A flat battery pack sits in the base of a mobile robot, on a door that closes from below. This part spans the pack and keeps it from rattling, also when the robot is turned over. Datum: midway between two bosses, at the height of their tops.

- Bosses: 9 mm across, at x ±43, each with an M3 thread in its top. Their spacing varies by up to 0.4 mm either way.
- Top of the pack: z −4.5. A foam pad, 60 × 14 × 5 mm, goes between and should work at 3.5 mm.
- Deck above: z 7.5, with screw heads to stay below it.
- Load: 190 g of battery and the foam's push; allow 20 N at mid-span.
- Quantity: 20 a year.

A plain bar does this: 100 × 16 × 5 mm, printed in PETG on its top face so that it bends along the layers. With 20 N in the middle of the 86 mm span, the stress is (20 × 86 / 4) / (16 × 5² / 6) = 6.5 MPa, low for PETG.

Sockets 1 mm deep drop over the boss tops. They put the underside at z −1, which leaves the pad its 3.5 mm. One socket is round and locates the bar. The other, with its screw hole, is drawn out by 0.8 mm, because two round sockets would bind when the boss spacing is off.

The top lies at z 4. Low button heads end at about 5.7, clear of the deck.

The model, in build123d:

```python
"""Battery strap. Its sockets, one round and one long, drop over the base's two bosses.
Here z = 0 is the strap's underside, 1 mm below the bosses' tops."""

from build123d import *

RIGHT, LEFT = SIDES = (1, -1)  # the +x and the -x side
X = Vector(1, 0, 0)
Z = Vector(0, 0, 1)
LEAD = 0.4
PLAY = 0.3
M3_CLEAR = 3.4
SLOT_TRAVEL = 0.8  # of two bosses one stands in a hole and one in a slot, which takes up the scatter of their distance
BOSS_D = 9
STRAP_X, STRAP_Y, STRAP_W, STRAP_T, STRAP_SOCKET = 43, 87, 16, 5, 1
STRAP_SCREWS = [(s * STRAP_X, STRAP_Y) for s in SIDES]


def seat(at, out):
    """The place of a screw, insert or ring whose +z points that way."""
    return Plane(at, z_dir=out).location


def rod(at, along, d, length, mode=Mode.ADD):
    with Locations(seat(at, along)):
        Cylinder(d / 2, length, align=(Align.CENTER, Align.CENTER, Align.MIN), mode=mode)


def hole(at, along, d, depth, lead=0):
    """A hole from its mouth inward, with a lead-in or countersink of that depth."""
    rod(at, along, d, depth, Mode.SUBTRACT)
    if lead:
        with Locations(seat(at, along)):
            Cone(d / 2 + lead, d / 2, lead, align=(Align.CENTER, Align.CENTER, Align.MIN), mode=Mode.SUBTRACT)


def slot(at, along, d, depth, lead=0):
    """A hole that is drawn out along x, with a lead-in of that depth."""
    mouth = Plane(at, x_dir=X, z_dir=along)
    with BuildSketch(mouth) as outline:
        SlotCenterToCenter(SLOT_TRAVEL, d)
    extrude(outline.sketch, depth, along, mode=Mode.SUBTRACT)
    if lead:
        with BuildSketch(mouth) as rim:
            SlotCenterToCenter(SLOT_TRAVEL, d + 2 * lead)
        extrude(rim.sketch, lead, along, taper=45, mode=Mode.SUBTRACT)


with BuildPart() as strap:
    with BuildSketch():
        RectangleRounded(2 * STRAP_X + BOSS_D + 5, STRAP_W, 5)
    extrude(amount=STRAP_T)
    chamfer(strap.edges().group_by(Axis.Z)[-1], LEAD)
    for (x, _), cut in zip(STRAP_SCREWS, (hole, slot)):
        cut((x, 0, 0), Z, BOSS_D + PLAY, STRAP_SOCKET)
        cut((x, 0, 0), Z, M3_CLEAR, STRAP_T)

result = strap.part
```
